One cover must fit both sides of a robot's forearm, turned half round about the forearm's axis. That makes 6,000 a year. Origin at the wrist centre; x forward, y out, z up.

The milled face lies at y = 42, and a foam seal needs a 1.3 mm gap. The outline starts as R35 about the origin, widens to z = ±50 at x = −135 and ends at x = −253.5. M3 threads: (−29, ±30), (−132, ±42.5), (−247, 0).

Inside, a belt runs round a pulley at the origin, 36 mm across over the belt, up to y = 51; a shaft there ends at 51.5. The motor's pulley, 28 mm across at most and up to y = 52, stands at x = −184 on one side and −132 on the other.

Users fix cable clips outside with two M4 screws, 20 mm apart in z, at x = −40 and at x = −227. Coolant must not get in through these threads.

At 6,000 a year a pressure die pays, so this is a shell in A380 with 2.5 mm walls and a milled rim. It is symmetrical about z = 0, which lets one die serve both sides.

The crown is nearly flat at y = 56 and falls away with a radius of 170 mm across. Ahead of the origin it also falls to the front, with a radius of 70 mm. Over the front pulley that would leave the belt's edge almost no room, so there the wall is thinned to 1.5 mm in a circle some 42 mm across, which gives the belt about 1 mm.

The clip pads stand out to y = 57.5 and 56.5. Their threads are 4 mm deep and blind, in bosses on the inside, so no water passes. The front bosses are steep cones, since the belt runs close by. The M3 heads sit in pockets open to the rim, on floors 4 mm above it. A 6 mm boss at each screw sets the seal's gap.

CAD program (CadQuery, mm):

```python
"""Forearm cover."""

import math
import cadquery as cq

DRILL_POINT = 140
SEAL_GAP = 1.3
GASKET_STOP = 6  # a boss round each screw sets the gap
COVER_WALL = 2.5
CLEARANCE = 3.4


def lean(depth, angle):
    return depth * math.tan(math.radians(angle))


def outline(workplane, circles, inset=0):
    """A wire that runs anticlockwise round circles (x, y, radius); a negative radius is a hollow curve."""
    arcs = [(cq.Vector(x, y), r - inset) for x, y, r in circles]
    lines = []
    for (a, ra), (b, rb) in zip(arcs, arcs[1:] + arcs[:1]):
        turn = math.atan2((b - a).y, (b - a).x) - math.acos((ra - rb) / (b - a).Length)
        normal = cq.Vector(math.cos(turn), math.sin(turn))
        lines.append((a + normal * ra, b + normal * rb))
    path = workplane.moveTo(lines[0][0].x, lines[0][0].y)
    for (_, q), (following, _) in zip(lines, lines[1:] + lines[:1]):
        path = path.lineTo(q.x, q.y).tangentArcPoint((following.x, following.y), relative=False)
    return path.close()


def both_sides(circles):
    """Circles of the upper half, from the front to the back, with their mirror images."""
    return [*circles, *[(x, -y, r) for x, y, r in circles[::-1] if y]]


def side_slab(circles, y0, y1, inset, draft):
    """A side outline (x, z) from y0 to y1; it has its size at y1 and grows toward y0 by the draft."""
    ends = ((y0, inset - lean(y1 - y0, draft)), (y1, inset))
    wires = [outline(cq.Workplane("XZ", origin=(0, y, 0)), circles, i).val() for y, i in ends]
    return cq.Workplane(obj=cq.Solid.makeLoft(wires, True))


def screw_nook(x, y, z, turn, d, high):
    """The room for a cover screw's head, open to the cover's rim."""
    toward = (math.cos(math.radians(turn)), 0, math.sin(math.radians(turn)))
    circles = [(0, 0, d / 2), (20, 0, d / 2 + 2)]
    ends = ((0, 0), (high, -lean(high, 2)))
    wires = [outline(cq.Workplane(cq.Plane((x, y + h, z), toward, (0, 1, 0))), circles, i).val() for h, i in ends]
    return cq.Workplane(obj=cq.Solid.makeLoft(wires, True))


FORE_SEAM = 42
FORE_HIGH = 50
WRIST_D = 70
COVER_BACK = -254
FORE_FRONT = [(0, 0, WRIST_D / 2), (-6, 286, -250), (-135, FORE_HIGH - 250, 250)]
FORE_COVER_OUTLINE = both_sides([*FORE_FRONT, (-193, FORE_HIGH - 40, 40), (COVER_BACK + 8.5, 14, 8)])
CROWN_TOP, CROWN_RADIUS = 56, 170
CROWN = [(0, CROWN_RADIUS - 70, 70), (-205, CROWN_RADIUS - 180, 180), (-295, CROWN_RADIUS - 30, 10), (-295, CROWN_RADIUS - 70, 10)]
FORE_COVER_SPOTS = [(-29, 30, 84), (-29, -30, -84), (-132, 42.5, 90), (-132, -42.5, -90), (-247, 0, 180)]
FORE_COVER_SEAT = 4
COVER_PADS, COVER_PAD_PITCH, COVER_PAD_RADIUS = ((-40, 57.5), (-227, 56.5)), 20, 7  # x, y of the face
PAD_BOSSES = ((12, 30), (9, 3))  # under the pads' threads: diameter at the face, draft; the front ones are cones, which the belt's teeth pass
PAD_THREAD, PAD_THREAD_PITCH, PAD_THREAD_DEEP = 4, 0.7, 4
PULLEY_ROOM = (46, 1.5)  # the crown is thinner over the driven pulley and its belt: diameter, wall

FOOT = FORE_SEAM + SEAL_GAP
HEAD_SEAT = FOOT + FORE_COVER_SEAT


def fore_dome(wall=0):
    """The domed form, inset by the wall; it reaches below the rim."""
    axis_y = CROWN_TOP - CROWN_RADIUS
    crown = (
        outline(cq.Workplane("XY", origin=(0, axis_y, 0)), CROWN, wall)
        .revolve(60, (0, 0, 0), (1, 0, 0))
        .rotate((0, axis_y, 0), (1, axis_y, 0), -30)
    )
    # the circles are the smooth joints across the crown; the other high edges form its rim
    return (
        side_slab(FORE_COVER_OUTLINE, FOOT - 10, CROWN_TOP + 2, wall + lean(CROWN_TOP + 2 - FOOT, 3), 3)
        .intersect(crown)
        .edges()
        .filter(lambda e: e.BoundingBox().ymin > FOOT - 5 and e.geomType() != "CIRCLE")
        .fillet(4 - wall)
    )


# outside: the dome with its equipment pads and the nooks for the screw heads
outside = fore_dome()
for x, y in COVER_PADS:
    pad = [(x, COVER_PAD_PITCH / 2, COVER_PAD_RADIUS), (x, -COVER_PAD_PITCH / 2, COVER_PAD_RADIUS)]
    outside = outside.union(side_slab(pad, y - 6, y, 0, 15))
for x, z, turn in FORE_COVER_SPOTS:
    outside = outside.cut(screw_nook(x, HEAD_SEAT, z, turn, 7.5, 15))

# inside: the hollow, with more room over the pulley
room_d, room_wall = PULLEY_ROOM
room_foot = FORE_SEAM + FORE_COVER_SEAT
room_high = CROWN_TOP - room_foot
room = cq.Solid.makeCone(
    room_d / 2, room_d / 2 - lean(room_high, 15), room_high, cq.Vector(0, room_foot, 0), cq.Vector(0, 1, 0)
)
inside = fore_dome(COVER_WALL).union(fore_dome(room_wall).intersect(cq.Workplane(obj=room)))

# the walls round the screws' nooks
for x, z, turn in FORE_COVER_SPOTS:
    inside = inside.cut(screw_nook(x, FORE_SEAM - 1, z, turn, 6.5 + 2 * COVER_WALL, 30))

# the bosses under the pads' threads
for (x, y), (d, draft) in zip(COVER_PADS, PAD_BOSSES):
    high = PAD_THREAD_DEEP + 3
    for side in (1, -1):
        boss = cq.Solid.makeCone(
            d / 2, d / 2 - lean(high, draft), high, cq.Vector(x, y, side * COVER_PAD_PITCH / 2), cq.Vector(0, -1, 0)
        )
        inside = inside.cut(cq.Workplane(obj=boss))

# the rim is faced, except for a boss round each screw for the joint to close on
screw_points = [(x, z) for x, z, _ in FORE_COVER_SPOTS]
stops = cq.Workplane("XZ", origin=(0, FOOT, 0)).pushPoints(screw_points).circle(GASKET_STOP / 2).extrude(SEAL_GAP)
rim = (
    cq.Workplane("XZ", origin=((COVER_BACK + WRIST_D / 2) / 2, FOOT, 0))
    .rect(300, 110)
    .extrude(12)
    .cut(stops)
)

screw_holes = (
    cq.Workplane("XZ", origin=(0, HEAD_SEAT, 0))
    .pushPoints(screw_points)
    .circle(CLEARANCE / 2)
    .extrude(FORE_COVER_SEAT + SEAL_GAP + 0.6)
)

cover = outside.cut(inside).cut(rim).cut(screw_holes)

# tapped holes in the equipment pads
drill = PAD_THREAD - PAD_THREAD_PITCH
drilled = PAD_THREAD_DEEP + 1.6 * PAD_THREAD_PITCH
point = drill / 2 / math.tan(math.radians(DRILL_POINT / 2))
for x, y in COVER_PADS:
    for side in (1, -1):
        hole = (
            cq.Workplane("XY", origin=(x, y, side * COVER_PAD_PITCH / 2))
            .polyline([
                (0, 0.2),
                (PAD_THREAD / 2, 0.2),
                (PAD_THREAD / 2, -PAD_THREAD_DEEP),
                (drill / 2, -PAD_THREAD_DEEP),
                (drill / 2, -drilled),
                (0, -drilled - point),
            ])
            .close()
            .revolve(360, (0, 0, 0), (0, 1, 0))
        )
        cover = cover.cut(hole)

result = cover
```
